A sleeve that turns on a fixed axle takes a chain's drive to a feed roller. The roller slides off forward; the sleeve stays.

Interfaces, from the floor of the roller hub's driving socket, going back:

- Socket: 0 to 8, round 24.7 mm with two flats 22 mm apart, in aluminium.
- Hub bore: 26 mm, from 8 to 34.
- Cover sheet with a 28 mm hole: 42 to 43.5.
- Chain 06B (pitch 9.525 mm, plates 8.3 mm high, 13.5 mm over the pins), middle at 54; 11 teeth.
- Fixed boss: 58.
- Two bushes, 18 mm outside and 20 mm long, are pressed in to run on the 16 mm axle. Grease leaves the axle at 28.

Load: 12 N m, with 710 N of chain pull, up to 168 rpm either way. Yearly quantity: 9,000.

Teeth, bearing bore and roller seat must run true to each other, so I make them in one piece: C45, turned, with the 11 teeth and the flats milled afterwards. That also saves a joint between sprocket and sleeve.

The front 8.5 mm is a dog, 24.5 mm round and 21.8 mm across flats. At 12 N m its edges press the aluminium with about 70 MPa. Behind it a 25.95 mm seat centres the hub, and still passes the cover's 28 mm hole.

Beside the teeth the sleeve drops to a 23 mm neck. The chain's plates reach in to about 24 mm across, so they would rub on the 26 mm seat. The front neck starts at 46.5, just ahead of the chain's pins.

The 18 mm bore goes straight through. The bushes sit towards its ends, and the gap between them lies over the grease hole and holds the grease. The sleeve is 57.8 mm long, which leaves 0.2 mm before the boss.

The model, in build123d:

```python
"""Roller carrier. z runs back, and the floor of the hub's socket lies at z = 21."""

import math
from build123d import *

CUT = Mode.SUBTRACT
PLAY = 0.05  # a running fit, taken off the shaft
END_PLAY = 0.2
LEAD_IN = 0.5
ROLLER_Y = -3
HUB_FLOOR = 24
CHAIN_P = 9.525
CHAIN_ROLLER = 6.35
SMALL_TEETH = 11
TOOTH_W = 5.3
SPROCKET_L = 15
ROW_Y = (67.5, 128.5, 143.5)  # only the first counts here: the front neck starts there, and the teeth lie midway along the SPROCKET_L behind it
CASE_Y = (64.5, 83)
AXLE_BOSS_Y = 79
CARRIER_D, CARRIER_BORE, CARRIER_NECK, CARRIER_FLATS, CARRIER_DOG, CARRIER_DOG_D = 26, 18, 23, 22, 8, 24.5


def polar(r, angle, about=(0, 0)):
    return about[0] + r * math.cos(math.radians(angle)), about[1] + r * math.sin(math.radians(angle))


def bearing_to(a, b):
    return math.degrees(math.atan2(b[1] - a[1], b[0] - a[0]))


def pitch_radius(teeth):
    return CHAIN_P / 2 / math.sin(math.pi / teeth)


def section(points):
    """Half a round piece, as (radius, z) corners, ready to revolve about z. A third number is the radius of an arc to the next corner."""
    with BuildSketch(Plane.XZ) as half:
        with BuildLine():
            for a, b in zip(points, [*points[1:], points[0]]):
                RadiusArc(a[:2], b[:2], a[2]) if len(a) > 2 else Line(a, b[:2])
        make_face()
    return half.sketch


def stepped(*steps, start=0, bore=0, edge=LEAD_IN):
    """The corners of a shaft from (diameter, end) steps, with a chamfer at each end and on each outer shoulder that has room for one."""
    points, z, sizes = [(bore / 2, start)], start, [0, *(d for d, _ in steps), 0]
    for (d, end), before, after in zip(steps, sizes, sizes[2:]):
        points += [(d / 2 - edge, z), (d / 2, z + edge)] if d - before > 5 * edge else [(d / 2, z)]
        points += [(d / 2, end - edge), (d / 2 - edge, end)] if d - after > 5 * edge else [(d / 2, end)]
        z = end
    return points + [(bore / 2, z)]


def slab(x, y, z):
    return Solid.make_box(abs(x[1] - x[0]), abs(y[1] - y[0]), abs(z[1] - z[0]), Plane((min(x), min(y), min(z))))


def flats(across, z, run_out=0):
    """What two flats take off a shaft between two heights; they may run out in a radius below the first."""
    cuts = [slab((-20, 20), (side * across / 2, side * 20), (z[0] - run_out, z[1])) for side in (-1, 1)]
    return [cut.fillet(run_out, cut.edges().filter_by(Axis.X).group_by(Axis.Z)[0]) for cut in cuts] if run_out else cuts


def tooth_gap(teeth):
    """Half the gap that lies on +x, after ISO 606: the seat's floor, its end, a point of the flank and the tip; and the radii of seat and flank."""
    seat, flank, pitch, t = 0.51 * CHAIN_ROLLER, 0.12 * CHAIN_ROLLER * (teeth + 2), pitch_radius(teeth), 70 - 45 / teeth
    end, centre, tip_r = polar(seat, 180 - t, (pitch, 0)), polar(seat + flank, 180 - t, (pitch, 0)), pitch + 0.3 * CHAIN_ROLLER
    far = math.hypot(*centre)
    tip = polar(tip_r, bearing_to((0, 0), centre) - math.degrees(math.acos((far**2 + tip_r**2 - flank**2) / (2 * far * tip_r))))
    return (pitch - seat, 0), end, polar(flank, (bearing_to(centre, end) + bearing_to(centre, tip)) / 2, centre), tip, seat, flank


def sprocket_plan(teeth, plane):
    floor, end, on, tip = (Vector(p) for p in tooth_gap(teeth)[:4])
    under = [Vector(p.X, -p.Y) for p in (tip, on, end)]
    with BuildSketch(plane) as plan:
        with BuildLine():
            for a in (360 * k / teeth for k in range(teeth)):
                land = (tip, Vector(polar(tip.length, 180 / teeth)), under[0].rotate(Axis.Z, 360 / teeth))
                for arc in (under, (under[2], floor, end), (end, on, tip), land):
                    ThreePointArc(*[p.rotate(Axis.Z, a) for p in arc])
        make_face()
    return plan.sketch


CARRIER_Z = (ROLLER_Y + HUB_FLOOR, AXLE_BOSS_Y - END_PLAY)
CARRIER_TEETH_Z = ROW_Y[0] + (SPROCKET_L - TOOTH_W) / 2
CARRIER_TIP_D = 2 * math.hypot(*tooth_gap(SMALL_TEETH)[3])
CARRIER_PROFILE = stepped((CARRIER_DOG_D, CARRIER_Z[0] + CARRIER_DOG + 0.5), (CARRIER_D - PLAY, ROW_Y[0]), (CARRIER_NECK, CARRIER_TEETH_Z), (CARRIER_TIP_D, CARRIER_TEETH_Z + TOOTH_W), (CARRIER_NECK, CARRIER_Z[1]), start=CARRIER_Z[0], bore=CARRIER_BORE)

with BuildPart() as carrier:
    revolve(section(CARRIER_PROFILE))
    extrude(sprocket_plan(SMALL_TEETH, Plane.XY), amount=CASE_Y[1], mode=Mode.INTERSECT)
    add(flats(CARRIER_FLATS - 0.2, (CARRIER_Z[0], CARRIER_Z[0] + CARRIER_DOG + 0.5)), mode=CUT)

result = carrier.part
```
